A battery tray hangs under a drone's body on four of these, set on a 55 mm square. Measure from the body plate's underside: the tray's upper face lies 56 mm below it, and a 6 mm plain spacer sits on the tray and fills the last part of that distance. An M3 x 6 button-head screw comes down through the 1.5 mm body plate. An M3 x 12 comes up through the 1.5 mm tray and the spacer. The four together carry 14 N in a hard climb; allow the same sideways for rough handling. It flies, so grams count, and it gets wet. Yearly need: 12,000.

With the spacer taking 6 of the 56 mm, the post is 50 mm long. It is turned from 5 mm 6061 bar, tapped M3 at both ends and anodised against the wet.

Both screws reach 4.5 mm into the post: 6 less 1.5 at the top, and 12 less 7.5 at the bottom. Threads 7 mm deep keep either from bottoming before it clamps.

Five millimetres leaves a 1 mm wall round the thread. Sideways, each post takes 3.5 N at the tray, 56 mm down, which makes 196 N mm. On the tapped section that is about 18 MPa, so a thicker bar would only add mass. The ends have 0.3 mm chamfers.

The model, in FreeCAD:

```python
"""Tray post. Its lower end, on the spacer, is z = 0; the body plate's underside is z = 50."""

import FreeCAD as App
import Part
from FreeCAD import Vector

PITCH = {2: 0.4, 2.5: 0.45, 3: 0.5}
POST_D, POST_CHAMFER = 5, 0.3
POST_THREAD = 7
TRAY_POST_L = 50


def blind_thread(origin, inward, d, depth):
    """A tapped hole into the face at origin: the thread at its major diameter, then the tap drill's run-out and point."""
    core = d - PITCH[d]
    floor = depth + 3 * PITCH[d]
    thread = Part.makeCylinder(d / 2, depth, origin, inward)
    run_out = Part.makeCylinder(core / 2, floor - depth, origin + inward * depth, inward)
    point = Part.makeCone(core / 2, 0, 0.3 * core, origin + inward * floor, inward)
    return thread.multiFuse([run_out, point])


length = TRAY_POST_L

holes = [
    blind_thread(origin, inward, 3, POST_THREAD)
    for origin, inward in ((Vector(0, 0, length), Vector(0, 0, -1)), (Vector(0, 0, 0), Vector(0, 0, 1)))
]
rod = Part.makeCylinder(POST_D / 2, length)
rod = rod.makeChamfer(POST_CHAMFER, [e for e in rod.Edges if isinstance(e.Curve, Part.Circle)])
for hole in holes:
    rod = rod.cut(hole)

result = rod
Part.show(result)
```
